- The pin on which a small clamping door swings by hand, about 92°.
- Datum: the door's underside, heights upwards.
- The door is 26.8 tall, with 5 mm of metal round the hinge axis. It has no other support, so the pin must also carry its weight.
- Above it, from 27 to 37, is the aluminium roof of the valve body. This is the only place where the pin can be held.
- Another part covers the roof at 37, so nothing may stand above it. Nothing may hang below the door.
- Bores in door and roof will be made to suit.
- With the door clamped, 300 N acts sideways on the pin at height 13.5.
- Indoors, wiped with alcohol; opened at each cleaning. 600 a year.

The pin is a cantilever: 300 N acts 13.5 mm below the roof, a moment of 4,050 N·mm. At the 4.53 mm end where it enters the roof, that gives 4,050 / 9.1 mm³ = 440 MPa. Soft 303 bar would bend, so the pin is 420 stainless, turned with grinding stock, hardened and ground.

The door runs on a length 4.95 mm in diameter, which leaves about 2.5 mm of the door's metal round it. The smaller end is 9 mm long and presses into a 4.5 mm hole with 0.03 mm of interference, stopping 1 mm below the roof's top.

The step between the two diameters meets the roof at 27 and sets the depth of the press. That fixes the 6.5 mm head, 1.5 mm thick, level with the door's underside. The door rests on the head in a counterbore and keeps 0.2 mm of air under the roof. Chamfers of 0.3 mm lead the end into its hole.

The part in CadQuery (millimetres):

```python
"""Hinge pin."""

import cadquery as cq

RUN = 0.05
FIRM = 0.03  # ground shaft in a reamed hole: about twice what both scatter
LEAD_IN = 0.3  # chamfer on pilots and seats
ROOF_H = 27
PIN_D, PIN_END_D, PIN_END_L, PIN_HEAD_D, PIN_HEAD_H = 5, 4.5, 9, 6.5, 1.5  # hardened: it takes 300 N on one support

pin = (
    cq.Workplane("XY")
    .circle(PIN_HEAD_D / 2)
    .extrude(PIN_HEAD_H)
    .faces(">Z")
    .workplane()
    .circle((PIN_D - RUN) / 2)
    .extrude(ROOF_H - PIN_HEAD_H)
    .faces(">Z")
    .workplane()
    .circle((PIN_END_D + FIRM) / 2)
    .extrude(PIN_END_L)
    .faces("<Z or >Z")
    .edges()
    .chamfer(LEAD_IN)
)

result = pin
```
